- Holds the gauge cartridge from which the zero of a robot's first axis is set. A sprung pin drops into a cone in the fixed base when the axis stands at -97 degrees.
- Datum: the axis of rotation, and the top face of the turntable's rim.
- The rim is flat from radius 404 to 452. The pin stands at radius 425.5, in the middle of a radial slot 48 mm wide that cuts through the rim.
- The face with the cone lies 27 mm below the rim's top.
- Cartridge: M12 thread 12 mm long, hexagon of 17 mm, pin of 8 mm diameter. At rest the pin reaches 48 mm below the cartridge's seat; its stroke is 10 mm. At rest it must clear the cone's face by 2 to 4 mm.
- Load: the pin's spring, and a spanner on the cartridge. The place must not shift between checks.
- Needed: 800 a year, in a welding shop.

The cartridge's seat height follows from the pin: 48 - 27 + 3 = 24 mm above the rim leaves 3 mm of clearance at rest. So the bracket is simply 24 mm thick, with the M12 thread right through it, and needs no step.

The slot leaves nothing to stand on under the pin. The bracket therefore lies along the rim, 164 mm long, and reaches out over the slot as a short arm. Two M8 screws hold it, 74 and 130 mm along from the pin. Their spacing of 56 mm keeps it from swinging when a spanner turns the cartridge.

It is 42 mm wide, which fits the 48 mm flat, and narrows to 30 mm at the pin's end. Loads are small, so I mill it from 6061-T6 block, which cuts fast, and paint it.

The part in build123d (millimetres):

```python
"""Gauge bracket. Holds A1's gauge cartridge."""

import math
from typing import NamedTuple
from build123d import *

X, Y, Z = Vector(1, 0, 0), Vector(0, 1, 0), Vector(0, 0, 1)
PITCH = {3: 0.5, 4: 0.7, 5: 0.8, 6: 1, 8: 1.25, 10: 1.5, 12: 1.75, 16: 2, 24: 3}  # by thread size: pitch, clearance hole, counterbore
CLEARANCE = {3: 3.4, 4: 4.5, 5: 5.5, 6: 6.6, 8: 9, 10: 11, 12: 13.5, 16: 17.5}
SINK = {5: 10, 6: 11, 8: 15, 10: 18, 12: 20, 16: 26}


def facing(origin, way, x=None):
    """A plane whose z points that way."""
    return Plane(Vector(origin), x_dir=x or (Y if abs(Vector(way).X) > 0.99 else X - Vector(way) * Vector(way).X), z_dir=way)


def put(origin, way, x=None):
    return facing(origin, way, x).location


def spot(frame, *point):
    return (frame * Pos(*point)).position


def aim(frame, way):
    return spot(frame, way) - frame.position


def corners(points):
    """The lines and arcs (start, middle or None, end) round points (u, v) or (u, v, radius)."""
    turns, path = [], []
    for before, point, after in zip(points[-1:] + points, points, points[1:] + points[:1]):
        here, radius = Vector(*point[:2]), point[2] if len(point) > 2 else 0
        u, v = (Vector(*before[:2]) - here).normalized(), (Vector(*after[:2]) - here).normalized()
        half = math.radians(u.get_angle(v)) / 2
        leg = radius / math.tan(half) if radius else 0
        turns.append((here + u * leg, here + (u + v).normalized() * (radius / math.sin(half) - radius) if radius else None, here + v * leg))
    for turn, following in zip(turns, turns[1:] + turns[:1]):
        if turn[1] is not None:
            path.append(turn)
        if (following[0] - turn[2]).length > 1e-6:
            path.append((turn[2], None, following[0]))
    return path


def anticlockwise(points):
    area = sum(a[0] * b[1] - b[0] * a[1] for a, b in zip(points, points[1:] + points[:1]))
    return points if area > 0 else points[::-1]


def edges_round(points):
    return [Edge.make_line(a, c) if b is None else Edge.make_three_point_arc(a, b, c) for a, b, c in corners(anticlockwise(points))]


def outline(points, plane=Plane.XY):
    return plane * Face(Wire(edges_round(points)))


class Holes(NamedTuple):
    """Like holes from these points along one way: drilled, flat (counterbored), reamed, tapped, countersunk as a notch, or a mouth that ends in the drill's point."""

    points: list
    way: Vector
    d: float
    depth: float
    kind: str = "drill"
    pitch: float = 0

    @property
    def core(self):
        return round(self.d - self.pitch + 0.001, 1) if self.kind == "tap" else self.d

    @property
    def drilled(self):
        return self.depth + 2.5 * self.pitch

    def moved(self, frame):
        return self._replace(points=[spot(frame, p) for p in self.points], way=aim(frame, self.way))

    def only(self, k):
        return self._replace(points=[self.points[k]])

    def places(self):
        return [put(p, -self.way) for p in self.points]

    def threads(self):
        return [{"male": False, "d": self.d, "pitch": self.pitch, "from": list(p), "to": list(p + self.way * self.depth)} for p in self.points]


def tapped(points, way, d, depth, pitch=0):
    return Holes([Vector(p) for p in points], way, d, depth, "tap", pitch or PITCH[d])


def bored(points, way, d, depth, kind="drill"):
    return Holes([Vector(p) for p in points], way, d, depth, kind)


NOTCH_PILOT, DRILL_POINT = 2.5, 118


class Bolts(NamedTuple):
    """Like screws: where their heads bear, the way they point, their size, and how much they clamp."""

    points: list
    way: Vector
    d: int
    length: int
    grip: float

    def moved(self, frame):
        return self._replace(points=[spot(frame, p) for p in self.points], way=aim(frame, self.way))

    def at(self, depth):
        return [Vector(p) + self.way * depth for p in self.points]

    def places(self, frame=Location()):
        return [frame * put(p, -self.way) for p in self.points]

    def clear(self, start=0, end=None):
        return bored(self.at(start), self.way, CLEARANCE[self.d], (end or self.grip) - start)

    def sunk(self, depth, d=0):
        return bored(self.at(-depth), self.way, d or SINK[self.d], depth, "flat")

    def tapped(self, depth=0):
        return tapped(self.at(self.grip), self.way, self.d, depth or self.length - self.grip + 2 * PITCH[self.d])


def drill(*groups):
    """Cuts holes in the part being built; a thread is plain, with its tap drill running on under it."""
    for holes in groups:
        r, core = holes.d / 2, holes.core / 2
        profile = [(0, 0), (r, 0), (r, holes.depth)] + ([(core, holes.depth), (core, holes.drilled)] if holes.pitch else []) + [(0, holes.drilled)]
        if holes.kind == "mouth":
            profile[-1] = (0, holes.depth + r / math.tan(math.radians(DRILL_POINT / 2)))
        if holes.kind == "notch":
            profile = [(0, -0.5), (r + 0.5, -0.5), (NOTCH_PILOT / 2, r - NOTCH_PILOT / 2), (NOTCH_PILOT / 2, holes.depth), (0, holes.depth)]
        cutter = Solid.revolve(outline(profile, Plane.XZ), 360, Axis.Z)
        add([cutter.moved(put(p, holes.way)) for p in holes.points], mode=Mode.SUBTRACT, clean=False)


GAUGE_CARTRIDGE = (12, 12, 17, 6, 14, 20)  # thread, its length, flats, their height, the cap and its height
TABLE_Z = (492, 509)
BRACKET_ANGLE = -47
BRACKET_BOLTS = Bolts([spot(Rot(0, 0, BRACKET_ANGLE), 428, y, TABLE_Z[1] + 24) for y in (0, 56)], -Z, 8, 40, 24)
ON_BRACKET = Rot(0, 0, BRACKET_ANGLE) * Pos(0, 0, TABLE_Z[1])
GAUGE_BRACKET, GAUGE_BRACKET_T = [(404, -92, 6), (434, -92, 6), (446, -40, 20), (446, 72, 10), (404, 72, 6)], 24
BRACKET_GAUGE = tapped([(419, -74, GAUGE_BRACKET_T)], -Z, GAUGE_CARTRIDGE[0], GAUGE_BRACKET_T)
GAUGE_BRACKET_HOLES = [BRACKET_BOLTS.moved(ON_BRACKET.inverse()).clear(), BRACKET_GAUGE]

with BuildPart() as bracket:
    extrude(outline(GAUGE_BRACKET), GAUGE_BRACKET_T)
    drill(*GAUGE_BRACKET_HOLES)

result = bracket.part
```
